Each of a robot arm's two links has a pocket in its underside, in which a coiled cable winds and unwinds as the joint turns. The pocket needs a cap. Sizes are from the joint's axis, with x along the link.

- The pocket is 80 mm across. A slot 18 mm wide leads from it along x, and its round end is centred at x = 55.
- The link has three M3 threads on an 87 mm circle, at 60°, 180° and 300°, 6.5 mm deep.
- The narrower link's end has a radius of 49 mm, and the cap may not stick out past it.
- The cap carries no load but the cable's touch. It is seen from below and wiped.
- It comes off whenever the cable is unplugged.
- 120 are needed a year.

A flat sheet is all this asks for: 5052, 1.5 mm thick, laser-cut with its three holes and painted. It has no bends or threads. Left square as cut, the outer edge of its lower face could scratch the hand that wipes it, so it is broken by 0.3 mm all round before the cap is painted.

The outline follows what it covers. A circle of 95 mm over the pocket and one of 26 mm over the slot's end are joined by their tangents. That overlaps the slot by 4 mm at its end, and the pocket by 7.5 mm.

The large circle is set by two things. The screw holes at radius 43.5 need metal outside them, and get 2.3 mm, or 2 mm at the broken edge. The link ends at 49 mm, so the cap at 47.5 stays 1.5 mm inside its edge.

Three screws are enough to hold so light a cap flat, and they come out quickly when the cable has to be reached.

CAD program (CadQuery, mm):

```python
"""Root cap."""

import math
import cadquery as cq

SHEET = 1.5
EDGE_BREAK = 0.3  # cut edges that a hand meets
ROOT_CAP = 95
ROOT_CAP_PCD = 87
CABLE_WAY = 18
COVER_X = 55
CLEAR = {2: 2.4, 2.5: 2.9, 3: 3.4, 4: 4.5, 5: 5.5, 6: 6.6, 8: 9, 12: 13}


def polar(r, angle, x=0, y=0):
    return (x + r * math.cos(math.radians(angle)), y + r * math.sin(math.radians(angle)))


def lozenge(r0, r1, length):
    """Two circles on the x axis and their tangents."""
    angle = math.degrees(math.acos((r0 - r1) / length))
    a, b, c, d = polar(r0, angle), polar(r0, -angle), polar(r1, -angle, length), polar(r1, angle, length)
    return (
        cq.Workplane("XY")
        .moveTo(*a)
        .threePointArc((-r0, 0), b)
        .lineTo(*c)
        .threePointArc((length + r1, 0), d)
        .close()
    )


def make_root_cap():
    return (
        lozenge(ROOT_CAP / 2, CABLE_WAY / 2 + 4, COVER_X)
        .extrude(-SHEET)
        .faces("<Z").edges().chamfer(EDGE_BREAK)  # the lower face is wiped
        .faces(">Z").workplane(origin=(0, 0, 0))
        .polarArray(ROOT_CAP_PCD / 2, 60, 360, 3)
        .hole(CLEAR[3])
    )


result = make_root_cap()
```
